Armour for a toy dinosaur's tail comes off by hand, upward and to the rear, and this is its left half, 100,000 a year. From the tail's pivot (x rearward, y up, z from the middle), the tail spans y = -25.7 to 19 with 13.4 mm of half width at x = 10, -27 to 2.3 with 9 mm at x = 57, and -45.5 to -39 with 2.6 mm at its tip, x = 169, with 1.8 mm dimples at (20, -15, 12.0) and (69, -19, 7.5); the tail swings down 15 degrees from body armour whose rear edge runs from (-2, -14) through (4, -7) and (5.5, 3) to (6, 24), and fingers press on its ridge with up to 15 N. The right half has 1.95 mm sockets, 1.45 mm deep, at (23, 20), (60, 7.5) and (121, -4.7), and three discs with 3 mm pegs go on at (26.5, -8), (57.5, -13) and (89.5, -16.5), each with a 1.8 mm peg 8.5 mm further forward.

To lift off upward, the cover can't grip below the tail's widest line. Its sides therefore follow the tail from the ridge down to that line and hang straight from there. Two 45 degree nubs, 0.6 and 0.4 mm deep, hold it; the shallow one sits where the cover is narrow and stiff.

It is moulded in PVC, since it has five fins that fingers press and that hit the floor first. The wall is 1.8 mm and stands 0.5 mm off the skin. Each half of a fin is 2.6 mm thick and its edges lean by 6 degrees, so the fins release from the mould and aren't sharp.

The front edge slopes back from x = 5 at the bottom to 14 at the top, to leave room beside the body armour. Three pegs along the ridge align the halves for gluing. Round seats carry the discs, and the second hole at each stops a disc from turning.

The part in FreeCAD (millimetres):

```python
"""Tail cover left. X runs rearward, Y up and Z out from the middle; the tail's pivot is at (231, 109)."""

import math
import FreeCAD as App
import Part
from FreeCAD import Vector

DRAFT, SLIGHT = 1.0, 0.6  # on walls and round seats; on raised blocks
PLATE = 1.8  # wall of the armour
AIR = 0.5  # between skin and armour
OVER = AIR + PLATE
SINK = 1.5  # bodies run this far past the parting plane and are trimmed there
TALL = 34  # reaches through any half shell
SEAM, SEAM_DEPTH = 0.8, 0.35  # engraved panel lines and wrinkles
NUB = 1.8  # armour clips on: its walls spring apart, and 45 degree nubs, this wide at the tip, drop into dimples of the skin
DEEP, SHALLOW = 0.6, 0.4  # how far a nub drops in, on a springy wall and on a stiff one
GLUE = 0.15
LEAD = 0.3  # lead-in chamfer
SMALL_PEG = 1.8
FIN_PEG_LENGTH = 1.3


def section(x, low, high, wide, below, above, sink, straight):
    """Half outline across X: low to high in Y and wide in Z. below, above: 2 is an ellipse, 4 is nearly square."""
    k0, k1 = (8 / 3 * (2 ** (-1 / n) - 0.5) for n in (below, above))
    mid, half, rise = (low + high) / 2, (high - low) / 2, wide + sink
    lean = min(math.tan(math.radians(2 * DRAFT)) * rise, 0.1 * half)
    down, up = min(straight, 0), max(straight, 0)
    lower = shifted([(low, -sink), (low + lean, k0 * rise - sink), (mid - k0 * half, wide)], down)
    upper = shifted([(mid + k1 * half, wide), (high - lean, k1 * rise - sink), (high, -sink)], up)
    flat = [(mid + down + k0 * half, wide), (mid + up - k1 * half, wide)]
    poles = [Vector(x, y, z) for y, z in lower + flat + upper]
    arch = Part.BSplineCurve()
    arch.buildFromPolesMultsKnots(poles, [4, 2, 2, 4], [0, 1 / 3, 2 / 3, 1], False, 3)
    return Part.Wire([arch.toShape(), Part.LineSegment(poles[-1], poles[0]).toShape()])


def domed(row, depth, keep):
    """Rows that close an end over depth; keep is the share of the height that stays at the tip."""
    x, low, high, wide, *full = row
    mid, half = (low + high) / 2, (high - low) / 2
    return [(x + depth * (1 - math.sqrt(1 - f * f)), mid - half * (keep + (1 - keep) * f), mid + half * (keep + (1 - keep) * f), wide * f, *full)
            for f in (0.1, 0.25, 0.4, 0.55, 0.7, 0.82, 0.92, 1)]


def evened(rows, count):
    """Rows at even steps on curves that pass through the given ones without overshooting."""
    steps = [math.hypot(b[0] - a[0], max(abs(v - u) for u, v in zip(a[1:4], b[1:4]))) for a, b in zip(rows, rows[1:])]
    rates = [[(v - u) / h for u, v in zip(a, b)] for a, b, h in zip(rows, rows[1:], steps)]
    slopes = [rates[0], *([2 * p * q / (p + q) if p * q > 0 else 0 for p, q in zip(a, b)] for a, b in zip(rates, rates[1:])), rates[-1]]
    out = []
    for i in range(count):
        s, k = i * sum(steps) / (count - 1), 0
        while k < len(steps) - 1 and s > steps[k]:
            s, k = s - steps[k], k + 1
        t, h = s / steps[k], steps[k]
        out.append([(1 + 2 * t) * (1 - t) ** 2 * a + t * (1 - t) ** 2 * h * p + t * t * (3 - 2 * t) * b + t * t * (t - 1) * h * q
                    for a, b, p, q in zip(rows[k], rows[k + 1], slopes[k], slopes[k + 1])])
    return out


class Form:
    """A sculpted half body: rows of (place, low, high, half width, fullness).

    end: (depth, keep) rounds that end.
    straight: the flank runs on at full width by so much past its middle, upward or, if negative, downward; armour slides on from the other side."""

    def __init__(self, rows, end, count, straight):
        self.rows, self.end, self.count, self.straight = rows, end, count, straight

    def __call__(self, grow=0.0):
        """The solid, grown or shrunk all round."""
        rows = []
        for k, row in enumerate(self.rows):
            a, b = self.rows[max(k - 1, 0)], self.rows[min(k + 1, len(self.rows) - 1)]
            low, high, wide = (grow * math.hypot(1, (b[i] - a[i]) / (b[0] - a[0])) for i in (1, 2, 3))
            rows.append((row[0], row[1] - low, row[2] + high, row[3] + wide, row[4], row[-1]))
        first, *rest, last = rows
        first = (first[0] + 0.1 * grow, *first[1:])
        last = (last[0] + grow, *last[1:])
        depth, keep = self.end
        rows = [first, *rest, *domed(last, -(depth + grow), keep)[::-1]]
        wires = [section(*row, SINK - 0.17 * grow, self.straight) for row in evened(rows, self.count)]
        return Part.makeLoft(wires, True, False, False, 8)


def outline(points, z=0.0, inset=0.0):
    """The corners (x, y) at height z, moved inward by inset."""
    spots = [Vector(x, y, z) for x, y in points]
    turn = math.copysign(1, sum(a.x * b.y - b.x * a.y for a, b in zip(spots, spots[1:] + spots[:1])))
    corners = []
    for k, p in enumerate(spots):
        u, v = (p - spots[k - 1]).normalize(), (spots[(k + 1) % len(spots)] - p).normalize()
        corners.append(p + Vector(-u.y - v.y, u.x + v.x, 0) * (turn * inset / (1 + u.dot(v))))
    return corners


def polygon(corners):
    """The flat face within those corners."""
    return Part.Face(Part.makePolygon(corners + corners[:1]))


def prism(points, z0=-3.0, z1=TALL, draft=DRAFT):
    """The outline at z0, narrowing by draft toward z1."""
    a = outline(points, z0)
    if not draft:
        return polygon(a).extrude(Vector(0, 0, z1 - z0))
    b = outline(points, z1, abs(z1 - z0) * math.tan(math.radians(draft)))
    faces = [polygon(a), polygon(b)]
    for k in range(len(a)):
        faces.append(polygon([a[k - 1], a[k], b[k], b[k - 1]]))
    return Part.Solid(Part.Shell(faces))


def post(at, d, z0, z1, draft=DRAFT):
    """A round of diameter d at z0, narrowing by draft toward z1."""
    tip = d / 2 - abs(z1 - z0) * math.tan(math.radians(draft))
    return turned(at, [(0, z0), (d / 2, z0), (tip, z1), (0, z1)])


def band(points, width):
    """The outline of a strip along a line of points."""
    spots, left, right = [Vector(x, y, 0) for x, y in points], [], []
    for k, p in enumerate(spots):
        u = (p - spots[k - 1] if k else spots[1] - p).normalize()
        v = (spots[k + 1] - p).normalize() if k + 1 < len(spots) else u
        side = Vector(-u.y - v.y, u.x + v.x, 0) * (width / 2 / (1 + u.dot(v)))
        left.append(((p + side).x, (p + side).y))
        right.append(((p - side).x, (p - side).y))
    return left + right[::-1]


def turned(at, profile):
    """A solid of revolution about Z through at, from corners (radius, z)."""
    corners = [Vector(at[0] + 0.6 * r, at[1] + 0.8 * r, z) for r, z in profile]
    return polygon(corners).revolve(Vector(at[0], at[1], 0), Vector(0, 0, 1), 360)


def pin(at, d, z0, z1):
    """A round from z0 to z1, where it is d across and has a lead-in."""
    return turned(at, [(0, z0), (d / 2, z0), (d / 2, z1 - math.copysign(LEAD, z1 - z0)), (d / 2 - LEAD, z1), (0, z1)])


def spigots(spots, d, length):
    return [pin(at, d, 0.8, -length) for at in spots]


def nubs(places):
    """The nubs inside a piece of armour. places: the level of the skin and the depth, by place."""
    root = NUB / 2 + 1.3
    return [turned(at, [(0, z - depth), (NUB / 2, z - depth), (root, z - depth + 1.3), (root + (TALL - z) * math.tan(math.radians(DRAFT)), TALL), (0, TALL)])
            for at, (z, depth) in places.items()]


def box(x0, x1, y0, y1):
    return [(x0, y0), (x1, y0), (x1, y1), (x0, y1)]


def shifted(points, dx, dy=0):
    return [(x + dx, y + dy) for x, y in points]


def relief(form, grow, outlines, draft=0.0):
    """Raised plates that follow a form: what lies within the outlines, out to the grown form."""
    body = form(grow)
    return [solid for points in outlines for solid in body.common(prism(points, draft=draft)).Solids]


def engraving(form, grow, lines):
    """Seams along lines, cut SEAM_DEPTH into the grown form."""
    body = form(grow - SEAM_DEPTH)
    return [solid for line in lines for solid in prism(band(line, SEAM), draft=0).cut(body).Solids]


def shell(skin, room):
    """Skin less room, trimmed at the parting plane."""
    return skin.cut(room).cut(Part.makeBox(200, 120, 10, Vector(220, 40, -10)))


TAIL_ROWS = [(220, 92, 126, 12.4, 2.2), (231, 88, 129.5, 13.4, 2.2), (241, 83.3, 128, 13.4, 2.3), (257, 81.3, 121.5, 12, 2.3), (288, 82, 111.3, 9, 2.3),
             (320, 85.3, 104, 6.3, 2.3), (348, 90, 101, 4.5, 2.3),
             (365, 88.3, 95, 3.8, 2.3), (378, 81, 88.3, 3.3, 2.3), (390, 70.5, 77, 3, 2.3), (399.8, 63.5, 70, 2.6, 2.3)]
COVER_NUBS = {(251, 94): (12.6, DEEP), (300, 90): (7.9, SHALLOW)}
COVER = Form(TAIL_ROWS, end=(3, 0.6), count=24, straight=-30)  # its skirts hang straight, so that it lifts off the tail
COVER_OUTLINE = [(236, 91), (238.5, 108), (245, 127), (245, 140), (405, 140), (405, 73), (396, 70.5), (388, 77), (371, 89), (359, 92), (345, 91.5), (320, 87.3),
                 (303, 85), (284, 84.5), (260, 87)]
TAIL_FINS = [[(245.5, 124), (248.5, 134), (252, 134), (270.5, 132), (270.5, 131), (265, 119)], [(277, 114), (279.5, 119.3), (297, 120.7), (297, 119.7), (293.5, 109)],
             [(307, 106), (309, 111), (327, 114.2), (327, 113), (323, 103)],
             [(335, 102), (337, 104.8), (358.5, 107.7), (358.5, 106.6), (354, 98.5)], [(364, 94), (366, 97.3), (375, 97.6), (383.5, 95), (383.5, 94), (379, 86)]]
FIN_WIDTH = 2.6
FIN_PEGS = [(254, 129), (291, 116.5), (352, 104.3)]
TAIL_PORTS = [((257.5, 101), 15.6), ((288.5, 96), 12.5), ((320.5, 92.5), 9.6)]  # place, and height of the seat
PORT = 11
PORT_PEG = 3
LUG_PEG = (-8.5, 0)  # a second peg clocks the port
COVER_PLATES = [[(244, 110), (246, 122.5), (268, 121.5), (270, 110)], [(272, 117.5), (297, 111), (298, 105), (285, 104.5), (272, 110)],
                [(301, 108.5), (328, 104.5), (329, 100), (315, 100), (301, 104)]]
COVER_BLOCKS = [[(248.5, 114.5), (248.5, 117.5), (259, 120), (259, 112)], box(260.2, 268, 112, 120), box(289.5, 296.5, 106.3, 110), box(321, 327.5, 101.3, 103.8)]
BLOCK_SEAMS = [[(250, 116), (258, 116)], [(262.3, 113), (262.3, 119)], [(291, 108.2), (295, 108.2)]]
COVER_SEAMS = [[(x, y), (x + 4, y), (x + 10, y - 7)] for x, y in ((241, 97), (254, 93.5), (269, 94.5), (298, 93))] + [[(336, 101), (339, 93)], [(351, 99), (356, 93.5)],
    [(368, 94), (386, 80.5)]]


def cover_skin():
    skin = COVER(OVER)
    skin = skin.cut(engraving(COVER, OVER, COVER_SEAMS))
    skin = skin.fuse(relief(COVER, OVER + 0.6, COVER_PLATES))
    skin = skin.fuse(relief(COVER, OVER + 1.8, COVER_BLOCKS, draft=SLIGHT))
    skin = skin.cut(engraving(COVER, OVER + 1.8, BLOCK_SEAMS))
    skin = skin.fuse([prism(fin, -1, FIN_WIDTH, 6) for fin in TAIL_FINS])
    skin = skin.fuse([post(at, PORT - 1.5, seat - 4, seat) for at, seat in TAIL_PORTS])
    skin = skin.common(prism(COVER_OUTLINE))
    skin = skin.cut([post(at, PORT_PEG + GLUE, 2, TALL, 0) for at, seat in TAIL_PORTS])
    return skin.cut([post(at, SMALL_PEG + GLUE, 2, TALL, 0) for at in shifted([at for at, seat in TAIL_PORTS], *LUG_PEG)])


def cover_room():
    return COVER(AIR).cut(nubs(COVER_NUBS))


part = shell(cover_skin(), cover_room())
part = part.fuse(spigots(FIN_PEGS, SMALL_PEG, FIN_PEG_LENGTH))

result = part.removeSplitter()
Part.show(result)
```
